Please design the left side wall of a benchtop machine's base; 300 a year, indoors. It joins floor, cross bars and deck, and carries a gantry column outside.

Datum: outer face, underside, front end (x inward, z up, y rearward). The wall is 633 long and 125 high.

- Floor, 6 thick, flush below: M5 at x 39, y 47, 227, 407, 587.
- Three cross bars, undersides at z 92: M5 at x 47, y 40, 345, 540.
- Deck, 3 thick, flush on top, edge at x 30.3.
- Column on the outer face: M8 at y 450 and 536, z 28 and 97; 5 mm dowels at y 450 and 510, z 62.5.
- Cable way, 25 across: y 535, z 62.5.
- Front cap: M5 at y 15, z 28 and 97.
- Rear panel: M4 at x 22.5, z 7 and 118.5.
- Earth lead: M4 inside, near the rear.

The column brings 150 N down and 65 N sideways, 575 above the underside.

Nearly everything this wall holds sits at a constant height, so an extrusion in 6063-T6 does most of the work. It is sawn to 633 mm, then drilled and tapped in a jig.

The section is a 30 mm wide box with 3 mm walls. Three ledges inside match the three levels: 18 x 8 mm over the floor, 26 x 10 mm under the cross bars and 6 x 4 mm under the deck. The two thick ones take M5 threads.

Two T-slots run along the outside at z 28 and 97, so column and front cap need no threads in a thin wall. The sideways 65 N acts 512 mm above the slots' middle: 33 N m over 69 mm is 480 N, or 240 N a bolt.

A 3 mm wall can't hold a dowel, so a rib 12 mm deep backs both dowel holes, which are reamed 9 mm deep. Round ports in the section become the M4 threads for the rear panel. The earth screw goes into the edge of the cross-bar ledge.

The model, in CadQuery:

```python
"""Left side, drawn as the right one and mirrored at the end.

The brief's datum lies at x = 0, y = 65, z = 10 here.
"""

import cadquery as cq


def both(size):
    return (-size, size)


def row(count, pitch, middle=0):
    return [middle + (k - (count - 1) / 2) * pitch for k in range(count)]


PITCH = {3: 0.5, 4: 0.7, 5: 0.8, 6: 1, 8: 1.25}
TAP_DRILL = {3: 2.5, 4: 3.3, 5: 4.2, 6: 5, 8: 6.8}
DOWEL, DOWEL_DEEP = 5, 8
LEAD_IN = 0.3
PORT_THREAD = 12
BASE_HALF, BASE_BOTTOM, DECK_Z = 357, 10, 135
BASE_FRONT, BASE_REAR = 65, 698
SIDE_W, WALL = 30, 3
SLOT_Z = (38, 107)  # two T-slots of size 8 along each side
SLOT_MOUTH, SLOT_W, SLOT_DEEP = 8.2, 16.5, 11
TOP_SLOT_X, TOP_SLOT_MOUTH, TOP_SLOT_W, TOP_SLOT_DEEP = -11, 7, 12, 7
SIDE_PORTS = [(-22.5, 17), (-22.5, 128.5)]
FLOOR_Z, FLOOR_T, DECK_T = BASE_BOTTOM, 6, 3
FLOOR_TOP = FLOOR_Z + FLOOR_T
FLOOR_LEDGE, BAR_LEDGE, DECK_LEDGE = (18, 8), (26, 10), (6, 4)  # wide, thick
FLOOR_SCREW_X, FLOOR_SCREW_Y = 318, row(4, 180, 382)
BAR_Y = (105, 410, 605)
BAR_H = 30
BAR_SCREW_X = 310
BAR_TOP = DECK_Z - DECK_T
HARNESS_Y = 600
HARNESS_Z = 72.5
HARNESS_D = 25
DOWEL_RIB = (12, 10)  # in each side at the harness's height, for the column's dowels
COLUMN_Y = 500
COLUMN_DOWELS = (15, 75)
SIDE_EARTH = (-SIDE_W - BAR_LEDGE[0], 630, BAR_TOP - BAR_H - BAR_LEDGE[1] / 2)

LENGTH = BASE_REAR - BASE_FRONT
REAR = cq.Workplane("XZ", origin=(0, BASE_REAR, 0))
OUTER = cq.Workplane("YZ")


def oblong(x, z, middle=(0, 0)):
    """A bar of the side's full length, with its section's limits measured from the middle."""
    return (
        cq.Workplane("XZ", origin=(0, BASE_REAR, 0))
        .moveTo(middle[0] + x[0], middle[1] + z[0])
        .rect(x[1] - x[0], z[1] - z[0], centered=False)
        .extrude(LENGTH)
    )


def side_profile():
    """Seen from the front, with the outer face at x = 0."""
    body = oblong((-SIDE_W, 0), (BASE_BOTTOM, DECK_Z)).cut(
        oblong((WALL - SIDE_W, -WALL), (BASE_BOTTOM + WALL, DECK_Z - TOP_SLOT_DEEP - WALL))
    )
    for z in SLOT_Z:
        body = (
            body.union(oblong((-SLOT_DEEP - WALL, 0), both(SLOT_W / 2 + WALL), (0, z)))
            .cut(oblong((-SLOT_DEEP, -WALL), both(SLOT_W / 2), (0, z)))
            .cut(oblong((-WALL, 0), both(SLOT_MOUTH / 2), (0, z)))
        )
    top_slot = (TOP_SLOT_X, DECK_Z)
    body = (
        body.cut(oblong(both(TOP_SLOT_W / 2), (-TOP_SLOT_DEEP, -2), top_slot))
        .cut(oblong(both(TOP_SLOT_MOUTH / 2), (-2, 0), top_slot))
        .union(oblong((-DOWEL_RIB[0], 0), both(DOWEL_RIB[1] / 2), (0, HARNESS_Z)))
    )
    for (wide, thick), top in (
        (FLOOR_LEDGE, FLOOR_TOP + FLOOR_LEDGE[1]),
        (BAR_LEDGE, BAR_TOP - BAR_H),
        (DECK_LEDGE, BAR_TOP),
    ):
        body = body.union(oblong((-SIDE_W - wide, -SIDE_W), (top - thick, top)))
    for port in SIDE_PORTS:
        body = body.union(oblong(both(4.5), both(4.5), port))
    return body.copyWorkplane(REAR).pushPoints(SIDE_PORTS).circle(TAP_DRILL[4] / 2).cutBlind(LENGTH)


def make_right_side():
    return (
        side_profile()
        # screws of the floor and of the bars
        .copyWorkplane(cq.Workplane("XY", origin=(0, 0, FLOOR_TOP + FLOOR_LEDGE[1])))
        .pushPoints([(FLOOR_SCREW_X - BASE_HALF, y) for y in FLOOR_SCREW_Y])
        .hole(5, FLOOR_LEDGE[1])
        .copyWorkplane(cq.Workplane("XY", origin=(0, 0, BAR_TOP - BAR_H)))
        .pushPoints([(BAR_SCREW_X - BASE_HALF, y) for y in BAR_Y])
        .hole(5, BAR_LEDGE[1])
        # threads of the rear ports
        .copyWorkplane(REAR)
        .pushPoints(SIDE_PORTS)
        .circle(4 / 2)
        .cutBlind(PORT_THREAD)
        # earth: a blind thread, drilled three pitches deeper
        .copyWorkplane(cq.Workplane("YZ", origin=SIDE_EARTH))
        .moveTo(0, 0)
        .circle(4 / 2)
        .cutBlind(8)
        .moveTo(0, 0)
        .circle(TAP_DRILL[4] / 2)
        .cutBlind(8 + 3 * PITCH[4])
        # harness
        .copyWorkplane(OUTER)
        .pushPoints([(HARNESS_Y, HARNESS_Z)])
        .hole(HARNESS_D, SIDE_W)
        # H7 dowel holes with a lead-in
        .copyWorkplane(OUTER)
        .pushPoints([(COLUMN_Y + y, HARNESS_Z) for y in COLUMN_DOWELS])
        .cskHole(DOWEL, DOWEL + 2 * LEAD_IN, 90, DOWEL_DEEP + 1)
    )


piece = make_right_side()

result = cq.Workplane(obj=piece.val().mirror("YZ"))
```
